- Closes a foundry core opening in the side of a robot's hollow lower arm.
- Opening: 110 × 60 mm with round ends.
- Around it lies a flat raised pad, 166 × 110 mm, with corners of about 16 mm radius.
- Four M6 threads in the pad, on a 140 × 84 mm rectangle centred on the opening.
- Nothing is mounted on the cover. It keeps dust and fingers out of this opening and may be leaned on.
- The arm's hollow is open at its lower end and holds nothing that dust or water could harm.
- It moves with the arm, in a dusty hall with splashes.
- 400 a year.

A flat plate does the job, with a bead of sealant under it. It is laser-cut from 3 mm S235 and powder coated, with no tool to pay for.

At 160 × 104 mm it stays 3 mm inside the pad's edge all round, so no rim overhangs to catch a sleeve. It overlaps the opening by 25 mm at the ends and 22 mm at the sides, which leaves a broad metal seat. There is no gasket, so fine dust and a little water can creep in under the bare plate, and it misses the need to keep dust out of this opening. A thin bead of silicone sealant must therefore go on the pad at fitting, round the opening and inside the screws. It shuts this opening only; the hollow stays open below. Corners of 14 mm radius follow the pad.

Four 6.6 mm holes take the M6 screws with enough play for the threads' positions. The free span is only the 60 mm width of the opening, so a 3 mm sheet stays flat under a leaning hand.

CAD program (FreeCAD, mm):

```python
"""Arm cover."""

import FreeCAD as App
import Part
from FreeCAD import Vector

CLEAR = {3: 3.4, 4: 4.5, 5: 5.5, 6: 6.6, 8: 9, 10: 11, 12: 13.5, 16: 17.5}


def corners(w, h, centre=(0, 0)):
    return [(centre[0] + i * w / 2, centre[1] + j * h / 2) for i, j in ((1, 1), (-1, 1), (-1, -1), (1, -1))]


ARM_WINDOW = (540, 50)
ARM_COVER_SCREWS = corners(140, 84, ARM_WINDOW)


def oblong(length, width, thick, r):
    plate = Part.makeBox(length, width, thick, Vector(-length / 2, -width / 2, 0))
    return plate.makeFillet(r, [e for e in plate.Edges if e.BoundBox.ZLength > thick / 2])


SHEET = 3

cover = oblong(160, 104, SHEET, r=14)
holes = [Part.makeCylinder(CLEAR[6] / 2, SHEET + 2, Vector(x - ARM_WINDOW[0], z - ARM_WINDOW[1], -1))
         for x, z in ARM_COVER_SCREWS]

result = cover.cut(holes)
Part.show(result)
```
